- Two of these on each face of a honey extractor's basket carry a comb frame standing on end. They also keep a short frame from toppling inward while the basket is still.
- Depths are from the outer face of the basket's hoops, heights from the centre of the lowest hoop. The hoops are of 5 mm rod, at 0 and 68 mm; the rest is welded to them.
- The mesh that the frame leans on lies 7 mm in. Frames are up to 35 mm thick and 483 mm tall.
- A beam passes 473 mm up, and a frame must clear it by at least 10 mm.
- The drum's bottom is 85 mm down, its wall 80 mm out.
- Load: half of a 3 kg frame, 15 N.
- Honey runs over it; it must rinse clean.
- 12,000 a year.

The frame's foot must sit at least 20 mm below the lowest hoop, so the rest hangs from the hoops like a hook. One 5 mm rod of drawn 304 makes shelf and keeper together, with nothing for honey to collect in.

The rod starts outside the two hoops, where each leg is welded twice. It runs down to 30 mm below the lowest hoop, 67 mm inward and 160 mm up, crosses over and comes back the same way, 50 mm to the side. The shelf's upper face is then 27.5 mm below the hoop, and a 483 mm frame clears the beam by 17.5 mm.

Between mesh and keeper 55 mm stay free, so a 35 mm frame drops in easily. The closed loop at the keeper's top has no cut end to catch a comb.

The load is slight: 15 N about 27 mm from the welded legs, shared by two rods, gives some 17 MPa. All bends have a radius of 10 mm.

CAD program (CadQuery, mm):

```python
"""Frame rest. Hangs from two hoops; its raised inner end keeps a short frame from falling inward.

x counts outward from the legs' centreline, 2.5 mm outside the hoops' outer face;
z counts up from the shelf's centreline, 30 mm below the centre of the lowest hoop.
"""

import cadquery as cq

ROD = 5
BAY = 68
REST_W = 50
REST_L = 67
REST_R = 10
REST_DROP = 30
KEEPER_H = 160
REST_SIDE = [(0, REST_DROP + BAY + ROD), (0, 0), (-REST_L, 0), (-REST_L, KEEPER_H)]
REST_LINE = [(x, s * REST_W / 2, z) for s in (-1, 1) for x, z in REST_SIDE[::-s]]

path = cq.Wire.makePolygon([cq.Vector(*p) for p in REST_LINE]).fillet(REST_R)

result = cq.Workplane("XY", origin=REST_LINE[0]).circle(ROD / 2).sweep(path)
```
